A field gantry's boom swings about this vertical pivot. The datum is the top of the boom's 26 mm round tube, on the swing axis, z up. A saddle under the tube is pulled up by four M3 screws, 33 mm apart across the boom and 26 mm along it, which end at z 3. The fixed block above begins at z 4 and has a 21 mm opening there. In it are two bearings of 12 mm bore, with inner rings from z 5.5 to 11.5 and 23.5 to 29.5, a loose spacer between them, and a washer and M5 screw on top. The pivot takes 12 N m of bending and the boom's weight, in dry outdoor use. One a year.

The bending is greatest at the lower bearing. On a 12 mm journal it is 12,000 / 170 mm³ = 71 MPa, easy for steel, so I choose free-cutting bar, turned in one piece and zinc plated except on the bearing seat.

A 50 mm flange rests on the tube and takes the saddle's screws in M3 threads. It is 3 mm thick: the screw tips end flush with its top, and 1 mm stays free under the fixed block. Above it, a 15 mm shoulder reaches z 5.5 and carries the lower inner ring without touching the outer one.

The journal is 11.99 mm, so the inner rings slide on. It ends at z 29.2, 0.3 mm below the top of the upper ring. The washer therefore clamps rings and spacer against the shoulder, not against the journal's end. The M5 thread is 12 mm deep and stops above the lower bearing, which leaves the most loaded section solid.

The part in FreeCAD (millimetres):

```python
"""Swing pivot."""

import FreeCAD as App
import Part
from FreeCAD import Vector

Z = Vector(0, 0, 1)
SIDES = (-1, 1)
TIMBER = 38
BATTEN = 19
ROOF_Z = BATTEN + TIMBER
BOOM_Z = 40
SADDLE_HOLES = (33, 26)
LIP = 1.5
LEAD_IN = 0.5
BEARING_BORE = 12
BEARING_WIDTH = 6
BEARING_GAP = 12
JOURNAL_D = BEARING_BORE - 0.01
PIVOT_FLANGE_D = 50
PIVOT_FLANGE = 3
PIVOT_SHOULDER_D = 15
PIVOT_SHORT = 0.3
PIVOT_TAP = 12
REACH_TUBE = (13, 17, 10)
PITCH = {3: 0.5, 5: 0.8, 6: 1, 8: 1.25}

PIVOT_Z = BOOM_Z + REACH_TUBE[0]
PIVOT_SHOULDER = ROOF_Z + LIP - PIVOT_Z
PIVOT_LENGTH = PIVOT_SHOULDER + 2 * BEARING_WIDTH + BEARING_GAP - PIVOT_SHORT
# at, along, d, depth
PIVOT_TAPS = [(Z * PIVOT_LENGTH, -Z, 5, PIVOT_TAP)] + [
    (Vector(i * SADDLE_HOLES[0] / 2, j * SADDLE_HOLES[1] / 2, 0), Z, 3, PIVOT_FLANGE + 2)
    for i in SIDES for j in SIDES
]


def drill(part, hole):
    """Cuts a drilled hole, with its point, in the part."""
    at, along, d, depth = hole
    r = d / 2
    part = part.cut(Part.makeCylinder(r, depth, at, along))
    return part.cut(Part.makeCone(r, 0, 0.6 * r, at + along * depth, along))


def core_hole(hole):
    """What the tap drill leaves, three pitches deeper than the thread."""
    at, along, d, depth = hole
    return at, along, d - PITCH[d], depth + 3 * PITCH[d]


def tap(part, holes):
    for hole in holes:
        part = drill(part, core_hole(hole))
        at, along, d, depth = hole
        part = part.cut(Part.makeCylinder(d / 2, depth, at, along))
    return part


flange = Part.makeCylinder(PIVOT_FLANGE_D / 2, PIVOT_FLANGE)
shoulder = Part.makeCylinder(PIVOT_SHOULDER_D / 2, PIVOT_SHOULDER)
journal = Part.makeCylinder(JOURNAL_D / 2, PIVOT_LENGTH)
top_edge = max(journal.Edges, key=lambda e: e.CenterOfMass.z)
journal = journal.makeChamfer(LEAD_IN, [top_edge])

part = flange.multiFuse([shoulder, journal]).removeSplitter()
part = tap(part, PIVOT_TAPS)

result = part.removeSplitter()
Part.show(result)
```
